When a robot's wheel leg is steered, the steering head must not turn with the column, so a bar fixed to the head slides in a bush on the frame and holds it. It is welded under a 10 mm head plate with a 30 mm hole, 68 mm from the column's axis. A bearing housing, 94 mm across, stands round the column under the same plate. Below the plate's underside, the middle of the bush (bore 30.1 mm, 18 mm long) travels between 82 and 202 mm. Steering peaks at 120 Nm, in dust and rain, and 80 pieces go into a year's machines.

At 68 mm from the axis, 120 Nm becomes 1.76 kN across the bar. The worst case is the bush at its lowest, 202 mm down, with 356 Nm at the plate.

The bar is turned from S355 and hard chromed, since it slides in dirt. It runs at 29.96 mm in the bush and has an 18 mm bore, which removes a third of the metal but only 13 percent of the bending strength.

A plain 30 mm bar would see 155 MPa right at its weld. So it thickens to 36 mm under the plate, where the stress is 83 MPa, and tapers back by 55 mm down. There it is 113 MPa, the highest in the bar, and away from the weld. The bush's top edge comes up to 73 mm, so it never meets the taper.

The shoulder at 36 mm seats on the plate and sets the bar square for welding. The bearing housing is 3 mm away from it, and the weld must fit between them. The chrome starts below the taper, because at the weld it would crack the seam and give off poisonous fumes. The bar reaches 220 mm down, 9 mm past the bush at its lowest.

The part in build123d (millimetres):

```python
"""Torque rod. z = 0 is the head plate's top, so the plate's underside lies at z = -10."""

from build123d import *

COLUMN_BORE = 18
HEAD_T = 10
ROD_D = 30
ROD_LENGTH = 230


def outline(corners, r=0):
    """A polygon with rounded corners; a third number gives a corner a radius of its own."""
    with BuildSketch() as sketch:
        Polygon(*[c[:2] for c in corners], align=None)
        for c in corners:
            if radius := (c[2] if len(c) > 2 else r):
                fillet(sketch.vertices().sort_by_distance((c[0], c[1], 0))[0], radius)
    return sketch.sketch


def turned(profile, mode=Mode.ADD):
    """Revolves corners (diameter, z) about z; a third number chamfers that corner."""
    corners = [Vector(c[0] / 2, c[1]) for c in profile]
    points = []
    for k, (c, here) in enumerate(zip(profile, corners)):
        near = (corners[k - 1], corners[(k + 1) % len(corners)])
        points += [here + (p - here).normalized() * c[2] for p in near] if len(c) > 2 else [here]
    revolve(Plane.XZ * outline([(p.X, p.Y) for p in points]), Axis.Z, mode=mode)


d = ROD_D - 0.04
with BuildPart() as p:
    turned([(COLUMN_BORE, 0), (d, 0, 1), (d, -HEAD_T), (36, -HEAD_T), (36, -25), (d, -65), (d, -ROD_LENGTH, 1), (COLUMN_BORE, -ROD_LENGTH)])

result = p.part
```
